Two upright rails in a robot's drive stand with their facing sides 162 mm apart, and this member ties them together just behind a pair of motors. Measured from its left end, the rails' M4 screws enter along its axis at 0 and 162 mm, and two M4 screws from the deck come down on it at 61.5 and 100.5 mm through tubes 7.5 mm in diameter; the motor cases end 9 mm ahead of its axis. Wheel loads and motor torque push each end up or down with as much as 35 N, and the shop makes 40 a year.

The member is a spacer, a tie and a small beam in one, with threads from two directions. Square bar suits that: its flat top seats the tubes, and cross holes start square on it. I use 8 mm bar in 6061-T6, sawn, faced to 162 mm and anodised. The faced ends set the distance between the rails.

The bar reaches 4 mm ahead of its axis, which leaves 5 mm to the motors.

The worst section is at a deck screw, where a 4 mm hole leaves half the width. Its modulus is 4 × 8² / 6 = 43 mm³. The moment is 35 N × 61.5 mm = 2.2 N m, so the stress is 50 MPa, against a yield of about 240.

Both ends have M4 threads 9 mm deep, more than two diameters. The cross holes are tapped right through, so a long screw can't bottom. The end corners are turned off by a 45 degree chamfer.

CAD program (CadQuery, mm):

```python
"""Cross member. Joins the inner rails at the tails of each pair of motors, and hangs under the deck.

Drawn standing on its left end: z runs along the bar from there, and its top faces -x.
"""

import cadquery as cq

SIDES = (-1, 1)
PITCH = {1.6: 0.35, 2: 0.4, 2.5: 0.45, 3: 0.5, 4: 0.7}
HANGER_X = 19.5
INNER_X = 81
CROSS_W = 8
CROSS_TIP_D = 10
CROSS_THREAD = 9


def tapped_hole(d, depth):
    """Blind thread, with the tap drill two pitches deeper and its point."""
    core, deep = d - PITCH[d], depth + 2 * PITCH[d]
    return (
        cq.Workplane("XZ")
        .polyline([
            (0, 0),
            (d / 2, 0),
            (d / 2, depth),
            (core / 2, depth),
            (core / 2, deep),
            (0, deep + 0.3 * core),
        ])
        .close()
        .revolve(360, (0, 0, 0), (0, 1, 0))
    )


def chamfered_ends(d, length, edge):
    """Turns the corners off both ends of a square bar."""
    r = d / 2
    return (
        cq.Workplane("XZ")
        .polyline([
            (0, 0),
            (r, 0),
            (r + edge, edge),
            (r + edge, length - edge),
            (r, length),
            (0, length),
        ])
        .close()
        .revolve(360, (0, 0, 0), (0, 1, 0))
    )


CROSS_L = 2 * INNER_X
CROSS_EDGE = 1
CROSS_TAPS = [INNER_X + side * HANGER_X for side in SIDES]

end_tap = tapped_hole(4, CROSS_THREAD)
cross_holes = (
    cq.Workplane("YZ")
    .pushPoints([(0, z) for z in CROSS_TAPS])
    .circle(4 / 2)
    .extrude(CROSS_W, both=True)
)

result = (
    cq.Workplane("XY")
    .rect(CROSS_W, CROSS_W)
    .extrude(CROSS_L)
    .intersect(chamfered_ends(CROSS_TIP_D, CROSS_L, CROSS_EDGE))
    .cut(end_tap)
    .cut(end_tap.mirror("XY").translate((0, 0, CROSS_L)))
    .cut(cross_holes)
)
```
